Each motor of a small classroom drone stands upright on a small piece that also serves as one of the four landing feet, so 240,000 are needed a year. Taking the top of the pod's floor strap as z = 0, the strap is 0.9 mm thick and 4.7 mm wide with a 1.64 mm hole on the motor's axis, the legs beside it stand 7.9 mm apart, and the ground is at z −2.3. The motor's steel can, 8 mm wide and 20 mm long, is held down by catches on the polypropylene pod with its rim, 7 mm wide inside, at z 1.6; its brush cap lies 0.8 mm inside the rim, and two 0.7 mm leads leave it near the middle, side by side, toward one leg. The can must not turn under the 2.0 mN·m of a blocked rotor, also when it is 60 K warm, and the landing weight is 65 g on four feet.

One piece can be spring, foot and turning lock if it is rubber that stays elastic when warm, so I use press-moulded silicone. The body is a 7.6 mm disc cut to the strap's 4.7 mm width and 1.6 mm high, which carries the can's rim.

A 5.2 mm cushion rises to 2.7 mm, 0.3 mm more than the distance to the brush cap. The squeeze is 0.3/2.7 = 11%; over about 14 mm² of a rubber of 3 MPa that pushes with some 5 N. At a friction of 0.6 and a mean radius of 1.7 mm the cushion alone resists about 5 mN·m, over twice the 2.0 needed, while cold. With all of it 60 K warmer, the pod's 21.6 mm from strap to catches grow by 0.19 mm, the can by 0.01 and the rubber by 0.05. That leaves 0.17 mm of squeeze, 2.6 N and about 2.7 mN·m, still a third over the need.

A groove 1.8 mm wide, open toward one leg, lets both leads out. The 1.7 mm nub is a light press in the strap's hole and ends on the ground with a rounded tip.

CAD program (CadQuery, mm):

```python
"""Bumper. The motor's cushion; its nub passes through the pod's floor and is the foot."""

import cadquery as cq

CHANNEL = 1.8
POD_FLOOR = 2.3
CAP_SUNK = 0.8
BUMPER_D, BUMPER_WIDE, BUMPER_HIGH, NUB_D = 7.6, 4.7, 1.6, 1.7
CUSHION_D, CUSHION_SQUEEZE = 5.2, 0.3  # presses the can against the catches with 5 N and alone keeps it from turning up to 5 mN m cold, 2.7 mN m when 60 K warmer
GROOVE_FLOOR = 0.55

cushion = cq.Workplane("XY").circle(CUSHION_D / 2).extrude(BUMPER_HIGH + CAP_SUNK + CUSHION_SQUEEZE)
sides = cq.Workplane("XY").box(BUMPER_D, BUMPER_WIDE, 2 * BUMPER_HIGH, centered=(True, True, False))
groove = (  # way for the leads
    cq.Workplane("XY", origin=(1.2 - BUMPER_D / 2, 0, GROOVE_FLOOR))
    .box(BUMPER_D, CHANNEL, 2 * BUMPER_HIGH, centered=(True, True, False))
)
nub = cq.Workplane("XY").circle(NUB_D / 2).extrude(-POD_FLOOR)

bumper = (
    cq.Workplane("XY")
    .circle(BUMPER_D / 2)
    .extrude(BUMPER_HIGH)
    .union(cushion)
    .intersect(sides)
    .cut(groove)
    .union(nub)
    .faces("<Z")
    .edges()
    .fillet(0.6)
)

result = bumper
```
